A bit is held in a chuck by a small crossbar that drops into the bit's groove. The sleeve keeps the bar down, and frees it when pulled back by hand. Positions run back from the chuck body's front face.

- In front is a fixed collar: head 11.8 mm across to 2, hub 10.7 mm across to 6.5. The hub may swell a little in fitting.
- Chuck body: 12 mm across from 6.5 to 31.5, then a 14.5 mm flange to 36.5. The sleeve may not pass the flange's rear.
- Crossbar: 2 mm thick, 7.8 long, at 9. Its axis lies 3.6 mm off the centre when down, and must be able to rise 1.25 mm.
- A spring, 14.3 mm outside, sits in front of the flange, 15 mm long as fitted, and pushes the sleeve forward.
- The other hand steadies the turning tool here, so the sleeve must spin freely.
- 10,000 a year.

The bore does all the work, in steps. At rest a 12.1 mm land lies over the crossbar, whose upper corners reach about 6 mm from the axis, so it can't rise. Pulled back 3 mm, the sleeve brings a 14 mm recess, 2.8 mm wide, over the bar. A ramp behind the recess presses the bar down again on the way home.

A lip at the front, 1.5 mm wide, rests on the collar's head and, pulled back, meets the body's shoulder. It thus sets both ends of the travel. Its 11.1 mm bore stays 0.2 mm clear of the hub all round, in case that swells. The sleeve runs on the chuck body alone.

The rear is bored 14.6 mm for the spring and the flange. With 17 mm outside, that leaves 0.9 mm under the knurl.

It is turned from 11SMnPb30 and chromed, with a round nose and a straight knurl behind it. The steel is soft, so a bit thrown hard against the bar marks the land.

The part in CadQuery (millimetres):

```python
"""Chuck sleeve. Knurled behind its round nose.

x = 0 is the sleeve's front end, which at rest lies 2 mm behind the chuck body's front face.
"""

import cadquery as cq

PLAY = 0.1
CHUCK_L, CHUCK_D, FLANGE_D, FLANGE_L = 36.5, 12, 14.5, 5
COLLAR_HEAD = 2
COLLAR_HUB_D = 10.7
COLLAR_L = 6.5
SLEEVE_D, SLEEVE_L, SLEEVE_NOSE_D, SLEEVE_NOSE_L, SLEEVE_TRAVEL, SLEEVE_TEETH = 17, 30.5, 12.6, 5, 3, 52
SLEEVE_LIP_D = COLLAR_HUB_D + 4 * PLAY  # clear of the collar, which swells as it is pressed on and swaged
RECESS_D, RECESS_AT, RECESS_L, RAMP_L = 14, 2.6, 2.8, 0.8
CHUCK_SPRING = dict(wire=1, outer=14.3, active_coils=4, free_length=20, fitted_length=15)
CHUCK_SPRING_X = CHUCK_L - FLANGE_L - CHUCK_SPRING["fitted_length"]
KNURL_DEEP = 0.3


def half_section(*corners):
    """The half section of a round piece, from corners (x, diameter)."""
    points = [(x, d / 2) for x, d in corners]
    return cq.Sketch().polygon(points + points[:1])


def corner(x, d):
    return cq.selectors.NearestToPointSelector((x, d / 2, 0))


def knurl(d, teeth):
    """The grooves of a straight knurl, in section."""
    return (
        cq.Workplane("YZ", origin=(SLEEVE_NOSE_L, 0, 0))
        .polarArray(d / 2, 180 / teeth, 360, teeth)
        .polygon(4, 2 * KNURL_DEEP)
    )


lip = COLLAR_L - COLLAR_HEAD - SLEEVE_TRAVEL
land_d, rear_d, seat, ramp = CHUCK_D + PLAY, FLANGE_D + PLAY, CHUCK_SPRING_X - COLLAR_HEAD, RECESS_AT + RECESS_L
rear_chamfer = 0.4

# The land holds the crossbar down; pulled back, the recess frees it
section = (
    half_section((0, SLEEVE_LIP_D), (0, SLEEVE_NOSE_D), (SLEEVE_NOSE_L / 2, SLEEVE_D),
                 (SLEEVE_L - rear_chamfer, SLEEVE_D), (SLEEVE_L, SLEEVE_D - 2 * rear_chamfer), (SLEEVE_L, rear_d),
                 (seat, rear_d), (seat, land_d), (ramp + RAMP_L, land_d), (ramp, RECESS_D), (RECESS_AT, RECESS_D), (RECESS_AT, land_d),
                 (lip, land_d), (lip, SLEEVE_LIP_D))
    .vertices(corner(SLEEVE_NOSE_L / 2, SLEEVE_D))
    .fillet(SLEEVE_NOSE_L)
    .reset()
)
sleeve = cq.Workplane("XY").placeSketch(section).revolve(360, (0, 0, 0), (1, 0, 0))
sleeve = sleeve.cut(knurl(SLEEVE_D, SLEEVE_TEETH).extrude(SLEEVE_L))

result = sleeve
```
